- Carries a welding robot's elbow drive, forearm drive and wire feeder.
- Datum: elbow axis along y; x forward, z up.
- Elbow reducer: seat at y = 35 facing +y, 126 mm pilot, 156 mm flange, twelve M6 on a 142 mm circle. The arm sweeps past at y = 70; its stop bolt, 106 mm from the elbow axis, reaches in to y = 58 and meets a gusset on the casing's front at the end of travel.
- Elbow motor: seat at y = −28 facing −y, centre x = −44, z = 37; 60 mm pilot, four M6 on 100 mm. Its gears run between the seats. A 28 mm cable pipe on the elbow axis is pressed into the wall between y = −28 and −13.
- Forearm drive: face at x = 76; M6 at (y, z) = (−70, 169), (46, 164), (24, 36), (−20, 14), (−70, 66); 5 mm dowels at (30, 158), (46, 62). Its motor reaches 92 mm back through this face at (−42, 122), and a harness passes at (0, 100). Its plate leaves the corner beyond y = 35 and below z = 22 free, as the elbow reducer's flange comes 2 mm through this face there.
- Feeder: pad at z = 176; M8 at x = 44 and 66, y = −30 and 14. It overhangs 400 mm rearward.
- Cover: rim at y = −86; across the front window the edge of the forearm drive's plate completes it.
- Peak elbow torque 660 N m; spatter outside; 1,500 yearly.

One casting holds all the seats in relation to each other, where a bolted frame would add joints. A356 keeps weight off the joints below. Sand casting suits this deep shape at 1,500 a year.

The casing is a box open toward −y, so the cavity draws from that side and both motors can be reached behind one cover. Side walls are about 7 mm and the back wall 8 mm. The front face has 12 to 14 mm and the feeder pad about 14 mm, because they take threads.

The front wall's inner face is up to 134 mm deep and the wall's lower end 94 mm; without draft both would tear the sand, so they have 1°. The face opens from x = 62 at the back wall to x = 64.4 at the rim, which leaves 12 mm of wall at the M6 threads; the end goes from z = −31.2 at y = 8 to z = −29.6 at the rim. The gusset in front is an undercut, as it starts at y = 24 with nothing between it and the rim, so a core of its own forms it. The gusset narrows by 1° from y = 66 to y = 24, so that its pattern draws out of this core.

A central boss joins the reducer and motor seats and encloses the gears. At 660 N m each reducer bolt sees 660 / (12 × 0.071) = 775 N sideways.

A window in the front wall passes the forearm motor and harness. One dowel enters a round hole and the other a slot, so small errors in their spacing do not bind. The reducer ring ends at y = 68, leaving 2 mm to the arm. The back wall ends at y = 56, 2 mm short of the arm's stop bolt. The front face cuts the ring open from z = −2 to 22, outside the reducer's grease seal.

The model, in CadQuery:

```python
"""Elbow casing. J1 is the robot's base joint, J3 the elbow, J4 the forearm's roll."""

import math
import cadquery as cq

ELBOW_RISE = 100  # J3 to J4
STOCK = 3  # on machined faces of castings
DRAFT = 1.5
LEAD_IN = 0.5
SNUG = 0.02  # a dowel's play across its slot
DOWEL_FLOAT = 1  # of a clocking dowel along its slot, each way
FLANGE_DOWEL = (5, 16)  # half of it stands out of its flange
PITCH = {4: 0.7, 5: 0.8, 6: 1, 8: 1.25}
CORD_SQUEEZED = 1.6
CORD_GROOVE = 2.6
MAIN_PILOT, MAIN_BOLT, MAIN_BOLT_CIRCLE = 60, 6, 100
WRIST_CORNER, WRIST_FLANGE = 80, 6
PILOT_HEIGHT = 6
J3_GEAR_FLANGE, J3_GEAR_BODY, J3_GEAR_DEPTH, J3_GEAR_OUT_Z = 156, 126, 22, 40
J3_GEAR_CIRCLE, J3_GEAR_COUNT, J3_GEAR_BOLT = 142, 12, 6
MAIN_MODULE, MAIN_PINION, MAIN_WHEEL = 1.5, 22, 54  # first stage of J1 and J3
J4_MODULE, J4_PINION, J4_WHEEL = 1.25, 36, 40
MAIN_OFFSET = MAIN_MODULE * (MAIN_PINION + MAIN_WHEEL) / 2
J4_OFFSET = J4_MODULE * (J4_PINION + J4_WHEEL) / 2
J3_MOTOR_ANGLE = 140
J4_MOTOR_ANGLE = 152
MAIN_PIPE = 28
RING_FACE = 68
OUTPUT_FACE = 75
ELBOW_RING, ELBOW_REAR, ELBOW_FRONT, ELBOW_TOP = 88, -150, 76, 176
ELBOW_RIM = -86
ELBOW_BACK = 56
J3_MOTOR_Y = -28
J4_BOLTS = [(-70, 169), (46, 164), (24, 36), (-20, 14), (-70, 66)]
FEEDER_BOLTS = [(x, y) for x in (44, 66) for y in (-30, 14)]
ANGLE_POST = 75


def polar(r, angle, at=(0, 0)):
    return at[0] + r * math.cos(math.radians(angle)), at[1] + r * math.sin(math.radians(angle))


def ring(d, count, start=0, at=(0, 0)):
    return [polar(d / 2, start + 360 * i / count, at) for i in range(count)]


def point(way, level, at=(0, 0)):
    """A point of the face square to an axis; `at` holds the other two coordinates in their order."""
    k = "XYZ".index(way[-1])
    return (*at[:k], level, *at[k:2])


def spot(way, level, at=(0, 0), turn=0):
    """A place on that face, with z out of it and x at an angle within it."""
    return cq.Location(cq.Plane(point(way, level, at), point(way, 0, polar(1, turn)), point(way, int(way[0] + "1"))))


def rounded(corners):
    """The outline of a convex polygon, counterclockwise, with a radius at each corner."""
    circles = []
    for a, (x, y, r), b in zip(corners[-1:] + corners, corners, corners[1:] + corners[:1]):
        heading = math.degrees(math.atan2(y - a[1], x - a[0]))
        turn = (math.degrees(math.atan2(b[1] - y, b[0] - x)) - heading) % 360
        circles.append((*polar(r / math.cos(math.radians(turn / 2)), heading + 90 + turn / 2, (x, y)), r))
    return circles


def rect(x0, x1, y0, y1, r=0):
    return rounded([(x0, y0, r), (x1, y0, r), (x1, y1, r), (x0, y1, r)])


def disc(d, at=(0, 0)):
    return [(*at, d / 2)]


def corners_of(outline):
    """Each circle with the angle of the outward normal where the band meets it, and the angle that the band turns there."""
    normals = [math.degrees(math.atan2(b[1] - a[1], b[0] - a[0]) - math.acos((a[2] - b[2]) / math.dist(a[:2], b[:2])))
               for a, b in zip(outline, outline[1:] + outline[:1])]
    return [(*c, on, (off - on) % 360) for c, on, off in zip(outline, normals[-1:] + normals, normals)]


def grown(outline, by, least=1):
    if len(outline) == 1:
        return [(*outline[0][:2], outline[0][2] + by)]
    circles = []
    for x, y, r, on, turn in corners_of(outline):
        new = max(r + by, min(least, r))
        circles.append((*polar((r + by - new) / max(math.cos(math.radians(turn / 2)), 0.1), on + turn / 2, (x, y)), new))
    return circles


def sketch(axis, level, outline):
    drawn = cq.Workplane({"X": "YZ", "Y": "XZ", "Z": "XY"}[axis], origin=point(axis, level))
    if len(outline) == 1:
        x, y, r = outline[0]
        return drawn.moveTo(x, y).circle(r)
    arcs = [[polar(r, on + turn * f, (x, y)) for f in (0, 0.5, 1)] for x, y, r, on, turn in corners_of(outline)]
    drawn = drawn.moveTo(*arcs[0][0])
    for i, (start, middle, end) in enumerate(arcs):
        if i:
            drawn = drawn.lineTo(*start)
        if math.dist(start, middle) > 1e-4:
            drawn = drawn.threePointArc(middle, end)
    return drawn.close()


def tapered(axis, outline, start, far_outline, end):
    wires = [sketch(axis, start, outline).val(), sketch(axis, end, far_outline).val()]
    return cq.Workplane(obj=cq.Solid.makeLoft(wires, True))


def slab(axis, outline, start, end, draft=0, edge=0):
    """Extrudes an outline between two levels of an axis; it narrows by the draft, and its far edge may be rounded."""
    if draft:
        piece = tapered(axis, outline, start, grown(outline, -abs(end - start) * math.tan(math.radians(draft))), end)
    else:
        piece = sketch(axis, start, outline).extrude(start - end if axis == "Y" else end - start)
    if edge:
        piece = piece.faces((">" if end > start else "<") + axis).edges().fillet(edge)
    return piece


def spun(corners, way, level, points):
    """Revolves a half section (r, z) about z and puts it at points of a face."""
    tool = cq.Workplane("XZ").polyline(corners).close().revolve(360, (0, 0, 0), (0, 1, 0)).val()
    return cq.Workplane("XY").newObject([tool.moved(spot(way, level, p)) for p in points])


def bore(way, level, at, d, depth, fit=False):
    """A round seat. fit: finished to H7, with a lead-in."""
    r = d / 2
    mouth = [(r, -LEAD_IN), (r + LEAD_IN, 0)] if fit else [(r, 0)]
    return spun([(0, 0), (0, -depth), (r, -depth), *mouth], way, level, [at])


def drill(way, level, points, d, depth):
    end = -depth - 0.5
    return spun([(0, 0), (0, end), (d / 2, end), (d / 2, 0)], way, level + int(way[0] + "1") * 0.5, points)


def tap(way, level, points, d, depth):
    r, core, end = d / 2, (d - PITCH[d]) / 2, -depth - 0.5
    section = [(0, 0), (0, end - 2 * PITCH[d]), (core, end - 2 * PITCH[d]), (core, end), (r, end), (r, 0)]
    return spun(section, way, level + int(way[0] + "1") * 0.5, points)


def zero_mark(way, level, at, depth=1.5):
    """At each joint two of these face each other at 0 degrees; they tell the motor's turn for mastering"""
    d = 3
    section = [(0, 0), (0, -depth - 0.5 - 0.3 * d), (d / 2, -depth - 0.5), (d / 2, 0)]
    return spun(section, way, level + int(way[0] + "1") * 0.5, [at])


def earth_hole(way, level, at):
    return tap(way, level, [at], 4, 8.5)


def clip_reach(d):
    """A P-clip: from its screw to the bundle's middle, and that middle above the face."""
    return d / 2 + 8, d / 2 + 2


def dowel_slot(first, second):
    """The outline of a slot for the second dowel. It points at the first dowel, so that this alone centres the piece."""
    x, y = second[0] - first[0], second[1] - first[1]
    ends = [polar(math.hypot(x, y) + side * DOWEL_FLOAT, math.degrees(math.atan2(y, x)), first) for side in (-1, 1)]
    return [(*p, (FLANGE_DOWEL[0] + SNUG) / 2) for p in ends]


ARM_CLIP = 12
FOREARM_CLIP = 9
ANGLE_SCREWS = [(-9, 14), (9, 14)]
ELBOW_OUTLINE = [(0, 0, ELBOW_RING + 1), (ELBOW_FRONT, ELBOW_TOP - 1, 6), (-50, ELBOW_TOP - 7, 12), (ELBOW_REAR + 22, 143, 22), (ELBOW_REAR + 30, 66, 30)]
J3_SEAT = OUTPUT_FACE - J3_GEAR_OUT_Z
J3_MOTOR_AT = polar(MAIN_OFFSET, J3_MOTOR_ANGLE)
J4_AT = (0, ELBOW_RISE)
J4_MOTOR_AT = polar(J4_OFFSET, J4_MOTOR_ANGLE, J4_AT)
ELBOW_COVER_SCREWS = [polar(93, -38), (-128, 19), (-30, 169), (40, 169)]
ELBOW_ANGLE = spot("-Y", J3_MOTOR_Y - ANGLE_POST, turn=J3_MOTOR_ANGLE + 90) * cq.Location((clip_reach(ARM_CLIP)[0], clip_reach(ARM_CLIP)[1] + 4, 0))
J3_INLET, ELBOW_EARTH = polar(42, 25), polar(46, -20)
ELBOW_BOND, ELBOW_BOND_FACE = (-133, 64), -72  # the earth goes on from here to the forearm
J4_DOWELS = [(30, 158), (46, 62)]
ELBOW_POST = (-100, ELBOW_RISE + clip_reach(FOREARM_CLIP)[0])


def elbow_casting():
    rim, front = ELBOW_RIM - STOCK, ELBOW_FRONT + 6
    casting = slab("Y", ELBOW_OUTLINE, rim, ELBOW_BACK, 1, 3)
    casting = casting.union(slab("Y", disc(2 * ELBOW_RING - 4), ELBOW_BACK - 8, RING_FACE + STOCK, DRAFT))
    # gusset, and J3 stop; a core of its own forms it
    casting = casting.union(slab("Y", rounded([(50, -57, 3), (130, -14, 3), (130, -3, 3), (50, -3, 3)]), RING_FACE - 2, 24, 1))
    for at in ELBOW_COVER_SCREWS[:2]:
        casting = casting.union(slab("Y", disc(20, at), rim, rim + 24, 5, 4))
    inside = [(0, 0, ELBOW_RING - 6), (56, 156, 6), (-60, 150, 12), *[(x, z, r - 7) for x, z, r in ELBOW_OUTLINE[3:]]]
    casting = casting.cut(slab("Y", inside, rim, ELBOW_BACK - 8, 1, 3))
    lean = (ELBOW_BACK - 4 - rim) * math.tan(math.radians(1))  # draft of the front wall's inner face and lower end
    return (
        casting
        .union(tapered("Y", rect(62 + lean, front - 2, lean - 32, 150), rim, rect(62, front - 2, -32, 150), ELBOW_BACK - 4))  # front wall
        .union(slab("Y", rect(front - 3, front + 1, -22, 24), rim, ELBOW_BACK - 4))  # fills the slit between it and the round front
        .union(slab("Y", [(*ELBOW_BOND, 9.5), (ELBOW_BOND[0] - 7, ELBOW_BOND[1], 7)], ELBOW_BACK - 4, ELBOW_BOND_FACE - 2, 1))
        .union(slab("Y", disc(2 * ELBOW_RING - 6), ELBOW_BACK - 4, 8, DRAFT))  # boss of the J3 drive
        .union(slab("Y", disc(112), 9, J3_MOTOR_Y - STOCK, DRAFT))
        .union(slab("Y", rounded([(*p, 24) for p in ring(136, 4, J3_MOTOR_ANGLE + 45, J3_MOTOR_AT)]), ELBOW_BACK - 4, J3_MOTOR_Y - STOCK, 1))  # it stays under the J4 axis
        .cut(slab("Y", rect(55, front + 10, 79, 162.5), rim, 16, 1))  # window for the J4 motor and the harness
        .cut(slab("Y", disc(J3_GEAR_FLANGE - 4), RING_FACE + STOCK, J3_SEAT + STOCK, DRAFT))
        .cut(slab("Y", disc(J3_GEAR_BODY - 2 * STOCK), J3_SEAT + STOCK, J3_SEAT - J3_GEAR_DEPTH + 2, DRAFT))
        .cut(slab("Y", disc(86), J3_SEAT, J3_MOTOR_Y + 17, DRAFT))
    )


ELBOW_SPARES = [(-118, 138), (-122, 80), (36, 138), (48, 82)]
ELBOW_HOLES = [
    tap("+Y", ELBOW_BACK, [ELBOW_POST], 5, 10),  # clip post
    tap("+Y", ELBOW_BACK, ELBOW_SPARES, 8, 11),  # equipment holes
    zero_mark("-X", 2.5 - ELBOW_RING, (RING_FACE - 5, 0)),
]
ELBOW_CUTS = [
    # ring
    slab("Y", rect(-ELBOW_RING, ELBOW_RING, -ELBOW_RING, ELBOW_RING), RING_FACE, RING_FACE + STOCK + 1),
    # flange room
    bore("+Y", RING_FACE, (0, 0), J3_GEAR_FLANGE + 2, RING_FACE - J3_SEAT),
    # reducer pilot and bolts
    bore("+Y", J3_SEAT, (0, 0), J3_GEAR_BODY, J3_GEAR_DEPTH + 1, fit=True),
    tap("+Y", J3_SEAT, ring(J3_GEAR_CIRCLE, J3_GEAR_COUNT, 180 / J3_GEAR_COUNT), J3_GEAR_BOLT, 2 * J3_GEAR_BOLT + 2),
    # wheel room
    bore("+Y", J3_SEAT - J3_GEAR_DEPTH - 1, (0, 0), 92, 25),
    # cover rim
    slab("Y", rect(ELBOW_REAR - 2, 95, -ELBOW_RING - 4, ELBOW_TOP + 8), ELBOW_RIM, ELBOW_RIM - 6),
    # motor face
    slab("Y", [(0, 0, 58), (*J3_MOTOR_AT, 63)], J3_MOTOR_Y - STOCK - 1, J3_MOTOR_Y),
    # motor O-ring, pilot and bolts
    bore("-Y", J3_MOTOR_Y, J3_MOTOR_AT, MAIN_PILOT + 2 * CORD_GROOVE, CORD_SQUEEZED),
    bore("-Y", J3_MOTOR_Y + CORD_SQUEEZED, J3_MOTOR_AT, MAIN_PILOT, PILOT_HEIGHT + 1 - CORD_SQUEEZED, fit=True),
    tap("-Y", J3_MOTOR_Y, ring(MAIN_BOLT_CIRCLE, 4, J3_MOTOR_ANGLE + 45, J3_MOTOR_AT), MAIN_BOLT, 1.5 * MAIN_BOLT + 1.5),
    # pinion room
    bore("-Y", J3_MOTOR_Y + PILOT_HEIGHT + 1, J3_MOTOR_AT, 44, 33),
    # pipe seat
    bore("-Y", J3_MOTOR_Y, (0, 0), MAIN_PIPE, 16, fit=True),
    # grease inlet
    tap("-Y", J3_MOTOR_Y, [J3_INLET], 6, 17),
    # earth screws and seat
    earth_hole("-Y", J3_MOTOR_Y, ELBOW_EARTH),
    drill("-Y", ELBOW_BOND_FACE - 2, [ELBOW_BOND], 13, 2),
    earth_hole("-Y", ELBOW_BOND_FACE, ELBOW_BOND),
    # angle screws
    tap("-Y", J3_MOTOR_Y, [(ELBOW_ANGLE * cq.Location((x, y, 0))).toTuple()[0][::2] for x, y in ANGLE_SCREWS], 4, 9),
    # cover screws
    tap("-Y", ELBOW_RIM, ELBOW_COVER_SCREWS, 4, 10),
    # J4 face
    slab("X", rect(ELBOW_RIM - 14, ELBOW_BACK + 14, -2.3, ELBOW_TOP + 18, 10), ELBOW_FRONT + 15, ELBOW_FRONT),
    # room of the J4 motor's flange
    bore("+X", ELBOW_FRONT, J4_MOTOR_AT, WRIST_CORNER + 4, WRIST_FLANGE + 6),
    # J4 bolts
    tap("+X", ELBOW_FRONT, J4_BOLTS, 6, 16),
    # hole and slot for the two dowels that stand in the mating flange
    drill("+X", ELBOW_FRONT, J4_DOWELS[:1], FLANGE_DOWEL[0], FLANGE_DOWEL[1] / 2 + 1),
    slab("X", dowel_slot(*J4_DOWELS), ELBOW_FRONT, ELBOW_FRONT - FLANGE_DOWEL[1] / 2 - 1),
    # feeder pad and bolts
    slab("Z", rect(-90, ELBOW_FRONT + 8, ELBOW_RIM - 4, ELBOW_BACK + 2), ELBOW_TOP, ELBOW_TOP + 7),
    tap("+Z", ELBOW_TOP, FEEDER_BOLTS, 8, 19),
]

piece = elbow_casting()
for tool in ELBOW_HOLES + ELBOW_CUTS:
    piece = piece.cut(tool)

result = piece
```
